- One of two bearings on which a suspension arm swings about its pivot.
- Fits a steel tube, 31.75 mm outside, bored to 25 mm for a depth of 28 mm from its end.
- Turns on a fixed steel sleeve, 19.05 mm in diameter.
- A flat steel ear closes the pivot 4.3 mm beyond the tube's end, once everything is clamped; the arm should float a few tenths of a mm along the sleeve.
- Motion: about 15 degrees up and down, without end.
- Loads in hard braking: 15 kN radial, 6 kN along the pivot.
- Mud, water and grit, with no greasing in service.
- 400 a year.

With no grease and plenty of water I want a plastic that slides dry and hardly swells: acetal. A simple flanged round of this size is turned from bar, and 400 a year don't call for a mould.

The shell goes 26 mm into the 28 mm seat, so it can't bottom before its flange does. It is 0.06 mm tight, with a 1 mm lead-in at the tip. The bore is 19.3 mm, 0.25 over the sleeve; pressing in may close it by up to 0.06 mm, and it still turns freely.

The flange is 4 mm thick in a 4.3 mm gap. That leaves 0.3 mm at each end for float, and shut in like this the bush can't work its way out. At 31 mm it stays inside the tube's outline.

Only the 26 mm shell has the tube behind it, so the flange doesn't count for the radial load. The pressure is 15,000 / (19.05 × 26) = 30 MPa, acceptable for short peaks at slow swing. Wear in grit is to be tested.

The part in CadQuery (millimetres):

```python
"""Pivot bush."""

import cadquery as cq

BUSH_D = 25
BUSH_L = 26
BUSH_FLANGE = 4
SLEEVE_D = 19.05


def spin(profile):
    """A body of revolution about z from (radius, z) corners."""
    return cq.Workplane("XZ").polyline(profile).close().revolve(360, (0, 0), (0, 1))


def flanged_bush(bore, seat, flange_d, length, flange):
    """Profile of a bush that is pressed down into a seat at z = 0: 0.06 tight, with a lead-in."""
    r = seat / 2 + 0.03
    return [(bore / 2, flange), (flange_d / 2, flange), (flange_d / 2, 0), (r, 0), (r, 1 - length), (r - 0.6, -length), (bore / 2, -length)]


PIVOT_BUSH = flanged_bush(SLEEVE_D + 0.25, BUSH_D, 31, BUSH_L, BUSH_FLANGE)  # its flange is shut in by the steel ear

result = spin(PIVOT_BUSH)
```
